A small motor sits in the open collar of a gearbox. This part keeps it pushed home, yet a teacher must be able to take it off by hand to change the motor. x is from the gearbox's output axis and negative to the rear, z from the motor axis; mm.
- Motor: rear face at x −51.0, flats at z ±7.55. Rear boss 10 across and 2.3 high, with the shaft end through it.
- On the −z side a brush holder, 8.8 wide, stands out to z −8.6.
- Collar: starts at x −37.3, flats at z ±8.6. Each flat has a hook 5 wide, open to the front; its holding face is at x −31.3.
- Load: the 17.5 g motor and tugs on its leads; the gears give no steady thrust along the shaft.
- The can may reach 65 °C in an ordinary room, and more at 35 °C.
- 2,000,000 a year, from moulds without side-moving cores.

To stay tight and still come off by hand, the part has to stretch, so I make it a strap of TPU. It runs from hook to hook round the back of the motor.

From the motor's rear face to the hooks' holding faces is 19.7 mm. The strap is moulded 18.8 mm long there, so fitting it stretches it by about 5 %, and that tension holds the motor home.

The band is 1.2 mm thick and 9.6 mm wide. At the back it widens to a 13.8 mm ring with a 10.2 mm hole, which centres on the rear boss and lets the shaft end through. Each leg ends in a thicker frame, 12 mm wide, with a 5.4 mm eye for the hook; the frame also gives fingers something to pull. The leg on the brush side stands farther out, at 8.95 mm, to clear the holder.

It is moulded as the U in which it is fitted. The legs open toward their ends, along the line of draw, and are soft enough to spring off the studs that form the eyes, so two mould halves are enough.

The part in FreeCAD (millimetres):

```python
"""Motor strap."""

import math
import FreeCAD as App
import Part
from FreeCAD import Vector

HEIGHT = 22.5
BLOCK_L = 37
NOSE_X = 11.2
REAR_X = NOSE_X - BLOCK_L
BORE_DRAFT = 0.6
SEAT_PLAY = 0.2
HOOK_X = -31.3
MOTOR_FLATS = 15.1
CAN_L = 20.2
CAP_L = 5
MOTOR_L = CAN_L + CAP_L
REAR_BOSS_D = 10
STRAP_T, STRAP_W = 1.2, 9.6
STRAP_STRETCH, STRAP_PRESS = 0.5, 0.4  # its preload: drawn this far into each hook, and into the motor's rear face
STRAP_BACK_X = REAR_X - MOTOR_L + STRAP_PRESS
STRAP_LEGS = {-1: (8.95, 9.1), 1: (8.4, 8.65)}  # inside of each leg at the motor's rear end and at its flare: the leg on the -z side rides over the brush holder
STRAP_BEND_R = 3.2
STRAP_RING_D, STRAP_BLEND_R = 13.8, 3
FRAME_X, FRAME_TIP_X, FRAME_W, FRAME_T, FRAME_POINT = -38.8, -29.1, 12, 1.4, 0.7
FLARE_X, FLARE_Z = -35, 9.5
EYE_X, EYE_W = -36.2, 5.4
MARKS, MARK_DEPTH = [(-41.8, 4.8), (-47.6, 4)], 0.15  # place and diameter


def line(a, b):
    return Part.LineSegment(a, b).toShape()


def arc(a, b, c):
    return Part.Arc(a, b, c).toShape()


def tangent_arc(start, end, tangent):
    """An arc from start to end that sets off along tangent."""
    chord = end - start
    length = chord.Length
    t = Vector(tangent).normalize()
    c = chord * (1 / length)
    middle = start + (t + c) * (length / (2 * (1 + t.dot(c))))
    return arc(start, middle, end)


def strap_band(skin=0):
    """The strap seen on its edge, less a skin on its outside."""
    inside, band, frame = STRAP_BACK_X, STRAP_T - skin, FRAME_T - skin
    bend_x = inside + STRAP_BEND_R
    legs = []
    for s, (bow, flare) in STRAP_LEGS.items():
        bend_z = s * (bow - STRAP_BEND_R)
        opening = (flare - bow) / (FLARE_X - bend_x)
        start = bow + opening * (FRAME_X - bend_x)
        flares = [
            tangent_arc(Vector(FLARE_X, 0, s * (flare + t)), Vector(FRAME_TIP_X, 0, s * (FLARE_Z + t)), Vector(1, 0, s * opening))
            for t in (0, frame)
        ]
        outer = Part.makePolygon([
            Vector(FLARE_X, 0, s * (flare + frame)),
            Vector(FRAME_X + 0.4, 0, s * (start + frame)),
            Vector(FRAME_X, 0, s * (start + band)),
            Vector(bend_x, 0, s * (bow + band)),
        ])
        legs.append([
            tangent_arc(Vector(inside, 0, bend_z), Vector(bend_x, 0, s * bow), Vector(0, 0, s)),
            line(Vector(bend_x, 0, s * bow), Vector(FLARE_X, 0, s * flare)),
            flares[0],
            line(Vector(FRAME_TIP_X, 0, s * FLARE_Z), Vector(FRAME_TIP_X, 0, s * (FLARE_Z + frame))),
            flares[1],
            *outer.Edges,
            tangent_arc(Vector(inside - band, 0, bend_z), Vector(bend_x, 0, s * (bow + band)), Vector(0, 0, s)),
        ])
    backs = [
        line(*[Vector(x, 0, s * (bow - STRAP_BEND_R)) for s, (bow, _) in STRAP_LEGS.items()])
        for x in (inside, inside - band)
    ]
    return Part.Face(Part.Wire(legs[0] + [backs[1]] + legs[1][::-1] + [backs[0]]))


def strap_eye():
    length = HOOK_X - STRAP_STRETCH - EYE_X
    eye = Part.makeBox(length, EYE_W, 2 * HEIGHT, Vector(EYE_X, -EYE_W / 2, -HEIGHT))
    corners = [e for e in eye.Edges if e.BoundBox.XLength < 0.01 and e.BoundBox.YLength < 0.01]
    return eye.makeFillet(0.2, corners)


def back_outline(x, grow):
    """The legs and the ring seen from the back, grown outwards."""
    w, h, ring = STRAP_W / 2 + grow, HEIGHT + grow, STRAP_RING_D / 2 + grow
    blend = STRAP_BLEND_R - grow
    # Centre of the blend between leg and ring
    reach = STRAP_RING_D / 2 + STRAP_BLEND_R
    cy = STRAP_W / 2 + STRAP_BLEND_R
    cz = math.sqrt(reach**2 - cy**2)
    ry, rz = cy * ring / reach, cz * ring / reach
    towards = Vector(0, -1 - cy / reach, -cz / reach).normalize()
    my, mz = cy + blend * towards.y, cz + blend * towards.z
    edges = []
    for s in (1, -1):
        def p(y, z):
            return Vector(x, s * y, s * z)

        edges += [
            line(p(w, -h), p(w, -cz)),
            arc(p(w, -cz), p(my, -mz), p(ry, -rz)),
            arc(p(ry, -rz), p(ring, 0), p(ry, rz)),
            arc(p(ry, rz), p(my, mz), p(w, cz)),
            line(p(w, cz), p(w, h)),
            line(p(w, h), p(-w, h)),
        ]
    return Part.Wire(edges)


outside = STRAP_BACK_X - STRAP_T
rise = (FRAME_TIP_X - FRAME_X) * math.tan(math.radians(BORE_DRAFT))

pins = [Part.makeCylinder(d / 2, 2 * HEIGHT, Vector(x, 0, -HEIGHT)) for x, d in MARKS]
marks = pins[0].fuse(pins[1:])
marks = marks.cut(strap_band(MARK_DEPTH).translated(Vector(0, -STRAP_W, 0)).extrude(Vector(0, 2 * STRAP_W, 0)))
marks = marks.cut(Part.makeBox(4 * BLOCK_L, STRAP_W, MOTOR_FLATS, Vector(-2 * BLOCK_L, -STRAP_W / 2, -MOTOR_FLATS / 2)))

strap = strap_band().translated(Vector(0, -STRAP_RING_D, 0)).extrude(Vector(0, 2 * STRAP_RING_D, 0))

# Its width: legs with pointed end frames, and a ring at the back
side = [
    (FRAME_X - 1, STRAP_W / 2 - 0.4),
    (FRAME_X + 0.3, FRAME_W / 2 - rise),
    (FRAME_TIP_X - FRAME_POINT, FRAME_W / 2),
]
points = side + [(FRAME_TIP_X, 0)] + [(x, -y) for x, y in reversed(side)]
points.append(points[0])
frames = Part.Face(Part.makePolygon([Vector(x, y, -HEIGHT) for x, y in points])).extrude(Vector(0, 0, 2 * HEIGHT))
back_l = FRAME_X + 1 - outside
back = Part.makeLoft([
    back_outline(outside - 1, 0),
    back_outline(outside - 1 + back_l, back_l * math.tan(math.radians(BORE_DRAFT))),
], True, True)
strap = strap.common(frames.fuse(back)).removeSplitter()

# Hole for the motor's rear boss, an eye for each hook, and two shallow round marks on the outside of each leg
strap = strap.cut(Part.makeCylinder((REAR_BOSS_D + SEAT_PLAY) / 2, 4 * STRAP_T, Vector(STRAP_BACK_X - 2 * STRAP_T, 0, 0), Vector(1, 0, 0)))
strap = strap.cut(strap_eye())
strap = strap.cut(marks)

result = strap.removeSplitter()
Part.show(result)
```
